A mower's floating hood stands on four posts that report when someone lifts it. This is the post's moving part: it rises 8 mm, then carries the mower, 132 N at worst, with 22 N sideways in a bump.

Heights from the floor of its well, on the axis:
- Well: 20.2 mm across at the floor.
- Fixed guide sleeve: bore narrowing upward from 12.6 to 12.2 mm, outside 15.3 mm, from 11 to 30.
- Spring: 18 mm outside, 16.2 mm inside, 20 mm long as fitted, pushing down from 23.
- Rubber mount: its steel foot, 15 mm across with an M4 thread, sits at 38. It is fixed from below.
- Rubber boot: its rim, 9 mm bore and 1.5 mm thick, seals under that foot.
- Magnet, 8 x 3 mm, as near the floor as possible; a sensor lies beneath each rear well, and beside each front one at about the floor's level.

It must slide dry. 160,000 a year.

Sliding dry in a plastic sleeve under a small load suits plain PA6, and at 160,000 a year it is moulded.

The foot is a flange 19 mm across and 3 mm thick. It rests on the well's floor, carries the spring, and meets the sleeve at 3 + 8 = 11 mm, which sets the lift. The stem tapers from 12.3 to 11.6 mm for draft and keeps about 0.2 mm of play all round.

It is hollow, with walls of 2.2 mm, so that an M4 socket screw and its key go up from below to a 3 mm web at the top. At 132 N the stem is pulled with only 2 MPa. The magnet then closes the bore in a pocket at the foot.

At the top a spigot, 8.8 mm across and 1.2 mm high, passes through the boot's rim. The mount's foot lands on it, so the rim is squeezed by a fifth and no more.

CAD program (OpenSCAD, mm):

```openscad
// Post plunger.

$fn = 96;

WALL = 3;
POST_FOOT = 126;
POST_TOP = 194;
MOUNT_L = 30;
MOUNT_Z = POST_TOP - MOUNT_L;

BOOT_SPIGOT = [4.4, 1.2];

top = MOUNT_Z - POST_FOOT;
spigot = BOOT_SPIGOT[0];
shoulder = top - BOOT_SPIGOT[1];

module plunger() {
    rotate_extrude()
        polygon([
            [4.3, 0], [9.5, 0], [9.4, 3], [6.13, 3],
            [5.8, shoulder], [spigot, shoulder], [spigot, top],
            [2.15, top], [2.15, top - WALL], [3.62, top - WALL],
            [3.93, 3], [4.05, 3], [4.05, 0.3]
        ]);
}

plunger();
```
